- Keeps liquid from a burst pump tube out of the electrics behind a sheet steel wall.
- It fills a 7 mm gap between the wall's back and a steel pump plate, 118 wide and 146 high.
- Datum: the plate's middle, x to the right, z up.
- Opening in the wall: x = -49 to 49, z = -56 to 50.
- A pump stands on the plate and projects forward through the opening; in the gap it fills x = -37 to 46, z = -42 to 26.
- Four spacer sleeves of 10 mm diameter set the gap, at x = ±40, z = ±62.
- Water, buffers and methanol may run down the plate and should leave to the front.
- The plate comes off for service. 60 a year.

The wall is thin bent sheet and not quite flat, so the seal must be soft and give a long way. I use closed-cell EPDM foam, 10 mm thick. The spacers stop the plate at 7 mm, which squeezes the foam by 30% however hard the plate is tightened.

It is one laser-cut frame, 120 x 146 mm, just wider than the plate. The spacers pass through 10 mm holes in its upper and lower limbs, which also hold it in place during assembly.

The window runs from x = -48 to 51 and z = -51 to 52. It clears the pump and leaves at least 5 mm of foam between itself and each spacer. Had it followed the opening's lower edge at z = -56, only 1 mm would remain there.

The lower limb therefore stands 5 mm above the steel edge in front of it, so liquid that runs down the plate flows off forward and does not collect behind the wall.

CAD program (CadQuery, mm):

```python
"""Pump gasket, drawn flat at its free thickness.

The plate's middle, the brief's datum, lies at x = 116, y = 285. The sketch's y is the brief's z, and the extrusion runs forward from the plate.
"""

import cadquery as cq

OPENING_X = 116
SPACER_D = 10
MOUNT_W = 118
MOUNT_H = 146
MOUNT_Z = 285
MOUNT_STUDS = [(OPENING_X + a * 40, MOUNT_Z + b * 62) for a in (-1, 1) for b in (-1, 1)]
GASKET_T, GASKET_WINDOW = 10, (99, 103, 117.5, 285.5)  # width, height, x, z

window = (
    cq.Workplane("XY")
    .center(*GASKET_WINDOW[2:])
    .rect(*GASKET_WINDOW[:2])
    .extrude(GASKET_T)
    .edges("|Z")
    .fillet(1)
)
stud_holes = cq.Workplane("XY").pushPoints(MOUNT_STUDS).circle(SPACER_D / 2).extrude(GASKET_T)

gasket = (
    cq.Workplane("XY")
    .center(OPENING_X, MOUNT_Z)
    .rect(MOUNT_W + 2, MOUNT_H)
    .extrude(GASKET_T)
    .edges("|Z")
    .fillet(4)
    .cut(window)
    .cut(stud_holes)
)

result = gasket
```
